In a small fibre plug, the cord's aramid yarn is crimped onto this part, which is anchored in a moulded plastic body. Take the body's back face as datum. In front of it the body is a neck 3.8 mm square and 6.0 mm long, and needs at least 0.5 mm of plastic all round. Behind it, yarn and crimp sleeve take 0.4 mm a side inside a boot bore of 3.9 mm; the sleeve covers 3.7 mm, after a 0.8 mm gap for the boot's bead. A tube 1.45 mm across, with the fibre in it, slides freely through the middle. The pull is 50 N, and the crimp must not close the hole. Each year takes 400,000.

The crimp needs a hard core and the plastic needs something to hold, so I turn a hollow post from brass C360, finished in one chucking.

Behind the datum it is 3.0 mm across and 4.5 mm long, which covers the gap and the sleeve. Two grooves, 0.5 mm wide and 0.15 mm deep, let the yarn bite.

In front, a 2.6 mm shank runs 5.0 mm into the neck and leaves 0.6 mm of plastic round it. Three grooves of the same section lock it: their flanks, less the notches of the knurl, give about 3.1 mm², so 50 N bears with 16 MPa. Round grooves don't stop the post turning when the cord is twisted, so the two lands between them carry a straight knurl of 20 vees, 0.1 mm deep. The lands are turned to 2.55 mm and the knurl raises them to 2.6 mm over its crests, which keeps the 0.6 mm of plastic; it is rolled before the bore is drilled. The step from 3.0 to 2.6 mm lies on the body's back face.

The bore is 1.6 mm, 0.15 mm over the tube. At the shank's grooves the brass is 2.3 mm outside: 50 / 2.14 = 23 MPa, the highest stress from the pull.

CAD program (FreeCAD, mm):

```python
"""LC crimp post. Its origin is the shoulder that lies on the rear body."""

import FreeCAD as App
import Part
from FreeCAD import Vector

GROOVE_W = 0.5
GROOVE_DEPTH = 0.15
GROOVES = (1.5, 2.5, 3.5)
LC_POST_D, LC_POST_L, SHANK_D, SHANK_L, LC_POST_BORE = 3.0, 4.5, 2.6, 5.0, 1.6
KNURL_TEETH, KNURL_DEPTH = 20, 0.1


def spin(outline):
    """Revolves an outline, closed on the axis, about Z."""
    points = [(0, outline[0][1]), *outline, (0, outline[-1][1])]
    wire = Part.makePolygon([Vector(d / 2, 0, z) for d, z in points + points[:1]])
    return Part.Face(wire).revolve(Vector(0, 0, 0), Vector(0, 0, 1), 360)


def grooves(d, start, places):
    """The part of an outline that holds a row of grooves."""
    root = d - 2 * GROOVE_DEPTH
    return [p for z in places for p in [(d, start + z), (root, start + z), (root, start + z + GROOVE_W), (d, start + z + GROOVE_W)]]


LC_POST = [(SHANK_D - 0.2, -SHANK_L), (SHANK_D, 0.1 - SHANK_L), *grooves(SHANK_D, -SHANK_L, GROOVES), (SHANK_D, 0), (LC_POST_D, 0),
           *grooves(LC_POST_D, 0, GROOVES[:2]), (LC_POST_D, LC_POST_L)]

# Vees of a straight knurl on the lands between the shank's grooves, against turning in the plastic
r = SHANK_D / 2 + KNURL_DEPTH
w = 2 * KNURL_DEPTH
z = GROOVES[0] + GROOVE_W / 2 - SHANK_L
outline = Part.makePolygon([Vector(r + w, 0, z), Vector(r, w, z), Vector(r - w, 0, z), Vector(r, -w, z), Vector(r + w, 0, z)])
vee = Part.Face(outline).extrude(Vector(0, 0, GROOVES[-1] - GROOVES[0]))
knurl = [vee.rotated(Vector(0, 0, 0), Vector(0, 0, 1), i * 360 / KNURL_TEETH) for i in range(KNURL_TEETH)]

bore = Part.makeCylinder(LC_POST_BORE / 2, SHANK_L + LC_POST_L + 2, Vector(0, 0, -SHANK_L - 1))

result = spin(LC_POST).cut(bore).cut(knurl)
Part.show(result)
```
